This is the stationary half of an air scissor's replaceable blade set, 1,200 a year. Take the pivot's centre and the shear plane as datum, x toward the tips. An M8 x 1 pivot bolt screws in here. The moving blade is 4.5 mm thick, with its tip at 66 mm, and swings from 15.5 degrees open to 1 degree past level. Its tail runs back under the shank, where a wedge lifts it to cut, and steps across the shear plane 10.5 mm behind the pivot.

The tool's slot is 10 mm wide, centred on the shear plane and open ahead of its end wall at x = -32.5. That wall has a 6 mm reamed seat, 5 mm deep, 21.5 mm above the pivot. A 4 mm pin crosses at x = -10.5, and an M3 screw presses sideways at x = -18, both 20.5 mm up. An upright spring, 6.5 mm across, ends at x = -21.5, 24 mm up; its foot swings 1.3 mm forward. The edge takes 250 N down at x = 35, and hard cuts end in a blow on the shank.

The shank fills the slot at 9.5 mm, but the blade is only 4.5 mm thick. An investment casting in O1 avoids milling that difference away; faces, holes and tenon are milled, the edge ground. Only the blade is hardened, because the shank takes the blows.

A 5.97 mm tenon enters the seat, 24.4 mm behind the pin. With 250 N on the edge it carries 250 x 45.5 / 24.4 = 466 N, or 83 MPa at its root before the notch effect. The root has a 2 mm radius for the blows.

The inner face is hollowed 0.25 mm behind a 0.8 mm land, and the edge leans 0.16 mm across at the tip, so the blades touch only where they cross. The spring's pocket is 7 mm wide, with a 3.5 mm seat; below that it flares forward at 20 degrees to clear the swinging coils. A flat behind the pivot stops the other blade at 17 degrees, so a loose set keeps its spring.

CAD program (build123d, mm):

```python
"""Fixed blade. The casting with its edge, the opening stop, the pivot's thread, and seats for the pin, lock screw and spring.

The pivot's centre is the origin, y is up, and z runs from the shear face toward the moving blade.
SLOT_X, PIN_X, LOCK_X and PIVOT_X count from the tool body's rear face; TENON_Z, SEAT_Z and PIVOT_Z from its underside.
"""

from math import cos, radians, sin, sqrt, tan
from build123d import *

SLOT_W = 10
SLOT_X = 82
LEAD_IN = 0.5
ROOT_R = 0.5  # inside corners of hardened pieces
PIVOT_THREAD = (8, 1)  # in the fixed blade, where the bolt bends most
TENON_D, TENON_COLLAR_D, TENON_Z, TENON_SEAT_L = 6, 7, 31, 5
TENON_ROOT_R, TENON_RUN_OUT = 2, 0.8  # its root takes the tail's blow when a cut breaks through
TENON_END_GAP = 0.2  # pushed home, the shank's hole lies within the pin's lead-in
SEAT_PLAY = 0.03
SEAT_Z = 30
PIN_X, PIN_D = 104, 4
LOCK_X = 96.5
LOCK_SPOT_D = 3.5
LOCK_SPOT_L = 0.5
SMALL_LEAD_IN = 0.3
PIVOT_X, PIVOT_Z = 114.5, 9.5
PIVOT_D = PIVOT_THREAD[0]
OPENING = 15.5
BLADE_L, BLADE_BACK, BLADE_T = 66, 9.2, 4.5
BLADE_CURVE_X, TIP_H = 39, 1
EDGE_RAKE = 4.5
FIXED_HEEL_X = 12
PLUNGE_R = 2
FLANK_ANGLE, FLANK_START = 18, 0.8  # the wide bevel, and its thickness on the line of the edge
EDGE_ANGLE = 60
SET_X, SET_ANGLE = 20, 0.2  # from here each edge leans toward the other blade, 0.16 at its tip
HOLLOW_X, HOLLOW_W, HOLLOW_R, EDGE_LAND = 14, 14, 100, 0.8  # hollow faces: the edges bear only where they cross
HOLLOW_CENTRE = Vector(EDGE_LAND + HOLLOW_W / 2, -sqrt(HOLLOW_R**2 - (HOLLOW_W / 2) ** 2))  # milled
SHANK_END_X, SHANK_TOP, SHANK_END_H = -30, 26.2, 7.5
SHANK_CROWN_X, NECK_SLANT = -2, 65
SHANK_CROWN_R, NECK_R, SHANK_CORNER_R, SHANK_EDGE_R = 5, 16, 1.5, 1
SHANK_TAPER = 12
SHANK_STEP_SLANT = 27
SHANK_STEP_X = -7
SEAM_W, SEAM_H = 1.2, 0.2  # the die's parting line along the shank's back
STOP_OPENING = OPENING + 1.5  # with the wedge away, the tail's root meets a flat on the fixed blade
STOP_CORNER_R, STOP_CHAMFER = 2.5, 0.8
TAIL_ROOT_X = -10.5
BLADE_SPRING = {"wire": 0.8, "outer": 6.5, "active_coils": 14.5, "free_length": 29.5, "fitted_length": 22.5}
SPRING_POCKET_D = 7
SPRING_FLARE, SPRING_SEAT_L = 20, 3.5  # below its seat the shank's pocket opens forward, as the foot swings
SPRING_FOOT = Vector(-21.5, 1.5)
SPRING_HEAD = SPRING_FOOT + Vector(0, BLADE_SPRING["fitted_length"])
LOCK_TIP_Y = BLADE_T - LOCK_SPOT_L
TENON_L = PIVOT_X + SHANK_END_X - SLOT_X + TENON_SEAT_L - TENON_END_GAP
UP = (Align.CENTER, Align.CENTER, Align.MIN)
DOWN = (Align.CENTER, Align.CENTER, Align.MAX)


def way(angle):
    """Unit vector in the plane, at an angle from +x."""
    return Vector(cos(radians(angle)), sin(radians(angle)))


def meet(a, a_angle, b, b_angle):
    """Where two lines cross, each given by a point and an angle."""
    return a + way(a_angle) * ((b - a).cross(way(b_angle)).Z / way(a_angle).cross(way(b_angle)).Z)


def corner(sketch, point):
    return sketch.vertices().sort_by_distance(Vector(point))[0]


def edge_point(x, side):
    """A point of the cutting edge. side: 1 for the moving blade, -1 for the fixed one."""
    return Vector(x, -side * (BLADE_L - x) * tan(radians(EDGE_RAKE)))


def edge_plane(x, side):
    """Square to the set edge at x. Its x runs toward the blade's back and its y into the metal."""
    along = way(side * EDGE_RAKE) - Vector(0, 0, side * tan(radians(SET_ANGLE)))
    return Plane(edge_point(SET_X, side), x_dir=way(side * (90 + EDGE_RAKE)), z_dir=along).offset((x - SET_X) / along.X)


def sharpened(casting, heel_x, side):
    """A blade with its set, its hollow and the bevel of its edge."""
    edge = edge_plane(SET_X, side)
    with BuildPart(mode=Mode.PRIVATE) as blade:
        shear_face = casting.faces().filter_by(Plane.XY).sort_by(lambda face: abs(face.center().Z))[0]
        extrude(shear_face, 1, dir=(0, 0, -side))
        split(bisect_by=Plane(edge.origin, z_dir=edge.y_dir))
        add(casting)
        with BuildSketch(edge_plane(HOLLOW_X, side)), Locations(HOLLOW_CENTRE):
            Circle(HOLLOW_R)
        extrude(amount=BLADE_L, mode=Mode.SUBTRACT)
        with BuildSketch(edge_plane(heel_x, side)):
            Polygon((0, 0), (BLADE_T / tan(radians(EDGE_ANGLE)), BLADE_T), (-1, BLADE_T), (-1, 0), align=None)
        extrude(amount=BLADE_L, mode=Mode.SUBTRACT)
    return blade.part


def spring_pocket(floor, angle):
    """The room for one end of the blade spring, from the middle of its floor along an angle."""
    with BuildPart(Plane(floor, x_dir=way(angle - 90), z_dir=way(angle)), mode=Mode.PRIVATE) as pocket:
        Cylinder(SPRING_POCKET_D / 2, BLADE_BACK, align=UP)
        fillet(pocket.faces().sort_by_distance(floor)[0].edges(), ROOT_R)
    return pocket.part


def flank_offcut(heel_x, side, stock):
    """The room over a blade's wide bevel, which runs out in a radius at the heel."""
    slope = way(side * (90 + EDGE_RAKE)) + Vector(0, 0, side * tan(radians(FLANK_ANGLE)))
    plane = Plane(edge_point(heel_x, side) + Vector(0, 0, side * FLANK_START), x_dir=way(side * EDGE_RAKE), z_dir=-slope)
    with BuildPart(mode=Mode.PRIVATE) as offcut:
        with BuildSketch(plane):
            RectangleRounded(BLADE_L, SLOT_W, PLUNGE_R, align=Align.MIN)
            if stock:
                with Locations((PLUNGE_R, 0)):
                    Rectangle(BLADE_L, stock, align=Align.MIN, mode=Mode.SUBTRACT)
        extrude(amount=2 * BLADE_BACK, both=True)
    return offcut.part


def point_offcut(side):
    """The corner that falls away where a blade's back curves to its point."""
    start, tip = (BLADE_CURVE_X, side * BLADE_BACK), (BLADE_L, side * TIP_H)
    with BuildSketch() as offcut:
        with BuildLine():
            TangentArc(start, tip, tangent=(1, 0))
            Polyline(tip, (BLADE_L, side * 2 * BLADE_BACK), (BLADE_CURVE_X, side * 2 * BLADE_BACK), start)
        make_face()
    return offcut.sketch


NECK = meet(Vector(SHANK_CROWN_X, SHANK_TOP), -NECK_SLANT, Vector(BLADE_L, 0), -EDGE_RAKE)
FIXED_EDGE_X = NECK.X + NECK_R * tan(radians(NECK_SLANT - EDGE_RAKE) / 2) + 0.5
SHANK_HEEL = Vector(SHANK_END_X, SHANK_TOP - SHANK_END_H)
SHANK_STEP = meet(SHANK_HEEL, -SHANK_TAPER, Vector(SHANK_STEP_X, 0), 90)
TENON_ROOT = Vector(SHANK_END_X, TENON_Z - PIVOT_Z)
STOP_FLAT = way(STOP_OPENING) * TAIL_ROOT_X


def fixed_blade_casting(stock=0.0):
    """The fixed blade without its holes and edge, with stock on the shear face, the flank, the seat and the tenon."""
    crown, end = Vector(SHANK_CROWN_X, SHANK_TOP), Vector(SHANK_END_X, SHANK_TOP)
    stop = Vector(-BLADE_BACK, -BLADE_BACK)
    throat = meet(SHANK_HEEL, -SHANK_TAPER, stop, 90)
    with BuildPart() as blade:
        with BuildSketch(Plane.XY.offset(-BLADE_T)) as outline:
            with BuildLine():
                Polyline(stop, (BLADE_L, -BLADE_BACK), (BLADE_L, 0), NECK, crown, end, SHANK_HEEL, throat, close=True)
            make_face()
            fillet(corner(outline, stop), STOP_CORNER_R)
            fillet(corner(outline, NECK), NECK_R)
            fillet(corner(outline, crown), SHANK_CROWN_R)
            fillet([corner(outline, p) for p in (end, SHANK_HEEL, throat)], SHANK_CORNER_R)
        extrude(amount=BLADE_T + SLOT_W / 2, dir=(0, 0, 1))
        # The shank's back is rounded on both sides
        rims = blade.edges().group_by(Axis.Z)
        fillet([e for e in rims[0] + rims[-1] if e.center().X < BLADE_L - 1], SHANK_EDGE_R)
        if stock:
            extrude(blade.faces().sort_by(Axis.Z)[-1], stock)
        extrude(point_offcut(-1), SLOT_W, both=True, mode=Mode.SUBTRACT)
        # Only the shank keeps the full width: the moving blade lies in the rest
        with BuildSketch(Plane.XY.offset(stock)):
            step_top = meet(SHANK_STEP, SHANK_STEP_SLANT, Vector(BLADE_L + 1, 0), 90)
            step_end = meet(SHANK_STEP, SHANK_STEP_SLANT, end, 90)
            Polygon(step_top, step_end, (step_end.X, -2 * BLADE_BACK), (step_top.X, -2 * BLADE_BACK), align=None)
        extrude(amount=SLOT_W, dir=(0, 0, 1), mode=Mode.SUBTRACT)
        fillet(blade.edges().sort_by_distance(SHANK_STEP + Vector(0, 0, stock))[0], ROOT_R)
        add(flank_offcut(FIXED_HEEL_X, -1, stock), mode=Mode.SUBTRACT)
        back = blade.faces().sort_by(Axis.Y)[-1].bounding_box()
        with BuildSketch(Plane.YZ.offset(back.min.X)):
            Polygon((SHANK_TOP, -SEAM_W / 2), (SHANK_TOP + SEAM_H, 0), (SHANK_TOP, SEAM_W / 2), align=None)
        extrude(amount=back.size.X)
        # Tenon, cast as thick as its collar, which tapers off clear of the tail's nose
        with BuildPart(Plane(TENON_ROOT, x_dir=(0, 0, 1), z_dir=(-1, 0, 0))):
            Cone(TENON_D / 2, TENON_COLLAR_D / 2, SHANK_CORNER_R, align=DOWN)
            Cylinder(TENON_COLLAR_D / 2, TENON_L + stock, align=UP)
        if not stock:
            # Milled to size, with a wide radius that runs out in the shank's end
            with BuildSketch(Plane(TENON_ROOT, x_dir=(0, 1, 0))), Locations(((TENON_D - SEAT_PLAY) / 2, -TENON_RUN_OUT)):
                RectangleRounded(TENON_D, 2 * TENON_L, TENON_ROOT_R, align=Align.MIN)
            revolve(axis=Axis(TENON_ROOT, (1, 0, 0)), mode=Mode.SUBTRACT)
            chamfer(blade.edges().sort_by(Axis.X)[0], LEAD_IN)
    return blade.part


with BuildPart() as blade:
    add(sharpened(fixed_blade_casting(), FIXED_EDGE_X, -1))
    # Opening stop, chamfered to clear the radius at the tail's root
    with BuildSketch(Plane(STOP_FLAT, x_dir=way(STOP_OPENING), z_dir=way(STOP_OPENING - 90))):
        Polygon((-1, -BLADE_T), (0, -BLADE_T), (0, -STOP_CHAMFER), (STOP_CHAMFER, 0), (-1, 0), align=None)
    extrude(amount=BLADE_BACK, both=True, mode=Mode.SUBTRACT)
    CounterSinkHole(PIVOT_D / 2, PIVOT_D / 2 + SMALL_LEAD_IN, BLADE_T, 90)
    with Locations((PIN_X - PIVOT_X, SEAT_Z - PIVOT_Z, SLOT_W / 2)):
        CounterSinkHole(PIN_D / 2, PIN_D / 2 + SMALL_LEAD_IN, SLOT_W, 90)
    with Locations(Location((PIN_X - PIVOT_X, SEAT_Z - PIVOT_Z, -BLADE_T), (180, 0, 0))):
        CounterSinkHole(PIN_D / 2, PIN_D / 2 + SMALL_LEAD_IN, 1, 90)
    with Locations((LOCK_X - PIVOT_X, SEAT_Z - PIVOT_Z, -LOCK_TIP_Y)):
        Cylinder(LOCK_SPOT_D / 2, BLADE_T, align=DOWN, mode=Mode.SUBTRACT)
    add(spring_pocket(SPRING_HEAD, -90), mode=Mode.SUBTRACT)
    with BuildSketch(Plane(SPRING_HEAD - Vector(0, SPRING_SEAT_L), x_dir=(1, 0, 0), z_dir=(0, -1, 0))):
        Circle(SPRING_POCKET_D / 2)
    extrude(amount=BLADE_BACK, dir=way(SPRING_FLARE - 90), mode=Mode.SUBTRACT)

result = blade.part
```
